We need a stem that holds a small drone frame on a shop counter, nose down by 30 degrees. We build 200 a year, one per stand.

Heights are from the counter. At the foot is a steel disc, 51 mm across and 1.2 mm thick, with a 3.3 mm hole in its middle; the stem is fixed there for good. At the top is the frame's bottom plate, 2 mm thick, with an M3 press nut that stands 1.5 mm above it. The nut's axis is square to the plate, so it leans 30 degrees forward. A 2.4 mm lock nut goes under the plate.

The frame's lowest point is 101.5 mm ahead of the nut and 3 mm below the plate's underside. Keep it at least 25 mm off the counter. Frame and battery weigh 4 N, with their centre of mass above the disc. Indoor use.

One bent wire does the whole job: 3 mm mild steel fits the disc's hole and takes an M3 thread directly, so no end fitting is needed.

The foot starts flush with the disc's underside, where it is plug welded. The rod rises 81 mm and then leans 30 degrees. That leaves the frame's lowest point about 35 mm above the counter.

Past the knee the rod runs 11.5 mm: 8 mm to the plate, then 3.5 mm through plate and press nut, ending level with the nut. The bend has a 6 mm radius and uses up 1.6 mm of this. The remaining 9.9 mm is straight, enough for an 8 mm thread that also takes the lock nut.

The stand tips before the rod yields: about 4.3 N with the stand × 25.5 mm = 110 N·mm, or 81 MPa at the thread's 2.4 mm root, against 235 MPa.

The part in build123d (millimetres):

```python
"""Stand rod."""

from build123d import *

PLATE_T = 2
PITCH = 30  # nose down
ROD_D = 3
ROD_BEND_R = 6
ROD_KNEE_Z, ROD_NECK = 81, 8  # height of the knee, and from there to the bottom plate
ROD_TIP = PLATE_T + 1.5
NECK_WAY = Vector(0, 0, 1).rotate(Axis.X, PITCH)

knee = Vector(0, 0, ROD_KNEE_Z)
with BuildPart() as rod:
    with BuildLine():
        FilletPolyline((0, 0, 0), knee, knee + NECK_WAY * (ROD_NECK + ROD_TIP), radius=ROD_BEND_R)
    with BuildSketch():
        Circle(ROD_D / 2)
    sweep()

result = rod.part
```
